The rotor of this servo motor has two rows of eight magnets, one behind the other. To cancel cogging, the second row is turned 7.5° against the first. I need the body that carries one row and closes its magnetic circuit; two of them, face to face, fill the rotor.

Sizes are from the shaft axis. The magnets are 20 mm long and cover 42° each, with an inner face of 31 mm radius. They are glued on before they are magnetised, and must sit evenly round the rotor without a jig. The shaft's seat is 32.04 mm across, and the body is pushed on from one end. A flat ring of 66 mm outside lies against the outer face. Peak torque for one row is 4.5 N·m, at speeds up to 3000 rpm. Budget for 40,000 pieces a year.

The magnets turn with this body, so its field is nearly steady and it need not be laminated. A solid pressed and sintered steel part does the job, and at 40,000 a year the press tool pays, because it forms every locating feature.

Eight ribs, 1.5 mm wide and 1 mm high, stand on the 62 mm outside. Two magnets leave 3° between them, or 1.62 mm, so each has 0.12 mm of play and needs no jig.

A 5 mm peg stands on the inner face, with a 5.2 mm socket opposite. Both are turned 3.75° from the magnet pattern. When a second identical piece is flipped over and joined, the angles add up to 7.5°, so one tool serves both rows.

The bore is pressed 0.25 mm small all round, then machined to 32.00 for a 0.04 mm press fit. Lead-ins at both ends start it on the shaft.

CAD program (OpenSCAD, mm):

```openscad
// Rotor core. One of two like halves, for one row of magnets. Face to face, peg in socket, they set the rows' offset.

$fn = 192;
eps = 0.01;

SHEET_T = 0.5;
SHEETS = 80;
STACK = SHEET_T * SHEETS;
CORE_SEAT_D = 32;
CORE_D = 62;
CORE_L = STACK / 2;
CORE_LEAD_IN = 0.6;
CORE_RIB_W = 1.5;  // a magnet has 0.12 of play between two ribs
CORE_RIB_H = 1;
CORE_PEG_CIRCLE = 47;
CORE_PEG = [5, 1.5];  // across and high
CORE_SOCKET = [5.2, 1.8];
POLES = 8;
ROW_OFFSET = 7.5;

function polar(r, angle) = [r * cos(angle), r * sin(angle)];

CORE_PEG_AT = polar(CORE_PEG_CIRCLE / 2, ROW_OFFSET / 2 + 90);
CORE_SOCKET_AT = polar(CORE_PEG_CIRCLE / 2, ROW_OFFSET / 2 - 90);

// A round that narrows from d at z = 0 toward z = h, with a short root below.
module pin(d, h, taper = 0) {
    rotate_extrude()
        polygon([[0, -eps], [d / 2, -eps], [d / 2, 0], [d / 2 - h * tan(taper), h], [0, h]]);
}

// The magnets' seat, with a rib between each pair of poles.
module core_plan() {
    r = 0.3;
    circle(d = CORE_D);
    for (k = [0 : POLES - 1])
        rotate((k + 0.5) * 360 / POLES)
            translate([CORE_D / 2, 0])
                offset(r = r)
                    square([2 * CORE_RIB_H - 2 * r, CORE_RIB_W - 2 * r], center = true);
}

// The bore, with a lead-in at each end.
module core_bore() {
    bore = CORE_SEAT_D / 2;
    lead = CORE_LEAD_IN;
    rotate_extrude()
        polygon([
            [0, -eps],
            [bore + lead + eps, -eps],
            [bore, lead],
            [bore, CORE_L - lead],
            [bore + lead + eps, CORE_L + eps],
            [0, CORE_L + eps]
        ]);
}

module rotor_core() {
    difference() {
        linear_extrude(CORE_L) core_plan();
        core_bore();
        translate([CORE_SOCKET_AT[0], CORE_SOCKET_AT[1], CORE_L])
            mirror([0, 0, 1])
                pin(CORE_SOCKET[0], CORE_SOCKET[1], 10);
    }
    translate([CORE_PEG_AT[0], CORE_PEG_AT[1], CORE_L])
        pin(CORE_PEG[0], CORE_PEG[1], 10);
}

rotor_core();
```
